This is the upper front of a delivery robot's white body, above the slot through which its scanner looks. Yearly need: 500.

Datum: middle of the top edge, z = 0 upward, y = 0 at the foremost line, rearward positive.

- The slot's ceiling meets the lower edge at z −173.8, where the front lies at y 21.3.
- The side sheets are 1.2 mm thick and 470 mm apart outside. They start where the body's 40 mm corner radius runs out, and the joint must not show.
- A depth camera sits behind, centred at z −157 and looking 7 degrees below level. Its lenses lie within 21 mm of the centreline, 4.2 mm behind the outer face, and see 79 degrees across by 63 high.
- A dark pane, stuck on from inside, covers the camera.
- It carries no load beyond the light camera and knocks from feet and cartons.

The joint with the side sheets must vanish under paint, so I use the same 1.2 mm DC01, weld it edge to edge and grind it flush. The blank is laser-cut, and both 40 mm corners are rolled. The seams then fall where the curve ends, on flat sheet that is easy to grind.

From top edge to slot the front recedes 21.3 mm over 173.8, which is a lean of 7 degrees. That also sets the face square to the camera, so the pane lies flat in front of it.

The camera looks through a slot with round ends, 86 × 22 mm. At 4.2 mm behind the face, its view has grown to about 25 mm either side of the centre and 7 mm up and down, so the edges stay out of the picture. The flat sheet round the slot takes the pane's adhesive.

CAD program (build123d, mm):

```python
"""Fascia. The origin lies on the floor between the robot's drive wheels; the brief's datum is at y = -352, z = 355 here."""

from math import cos, radians, sin, tan
from build123d import *

LENGTH = 704
WIDTH = 470
CORNER = 40
SKIN = 1.2
RIM_Z = 355
SLOT_HIGH = 180
FASCIA_LEAN = 7
EYE_Z, EYE = 198, (86, 22)
FRONT = -LENGTH / 2
ON = (Align.CENTER, Align.CENTER, Align.MIN)
LEFT = (1, 0, 0)


def facing(at, way):
    """A place whose z points the given way."""
    return Plane(at, (0, way[0], 0) if way[0] else LEFT, way).location


def fascia_y(z):
    return FRONT + (RIM_Z - z) * tan(radians(FASCIA_LEAN))


EYE_PLACE = facing((0, fascia_y(EYE_Z), EYE_Z), (0, -cos(radians(FASCIA_LEAN)), -sin(radians(FASCIA_LEAN))))


def leaning_block(front_y, z0, z1):
    """The body's front between two heights, its face and rounded corners leaning along front_y(z)."""
    foot, top = Vector(0, front_y(z0), z0), Vector(0, front_y(z1), z1)
    with BuildPart() as block:
        with BuildSketch(Plane(foot, LEFT, top - foot)):
            RectangleRounded(WIDTH, LENGTH / 2, CORNER, align=(Align.CENTER, Align.MIN))
        extrude(amount=LENGTH / 2, both=True)
        with Locations((0, 0, z0)):
            Box(2 * WIDTH, 2 * LENGTH, z1 - z0, align=ON, mode=Mode.INTERSECT)
    return block.part


def front_wrap(front_y, z0, z1):
    """Sheet over the face and both corners of such a block."""
    faces = [f for f in leaning_block(front_y, z0, z1).faces() if f.center().Y < front_y(z0) + CORNER and abs(f.normal_at().Z) < 0.5]
    return Solid.thicken(Shell(faces), -SKIN)


with BuildPart() as fascia:
    add(front_wrap(fascia_y, SLOT_HIGH + SKIN, RIM_Z))
    with BuildSketch(Plane(EYE_PLACE)):
        SlotOverall(*EYE)
    extrude(amount=-2 * SKIN, mode=Mode.SUBTRACT)

result = fascia.part
```
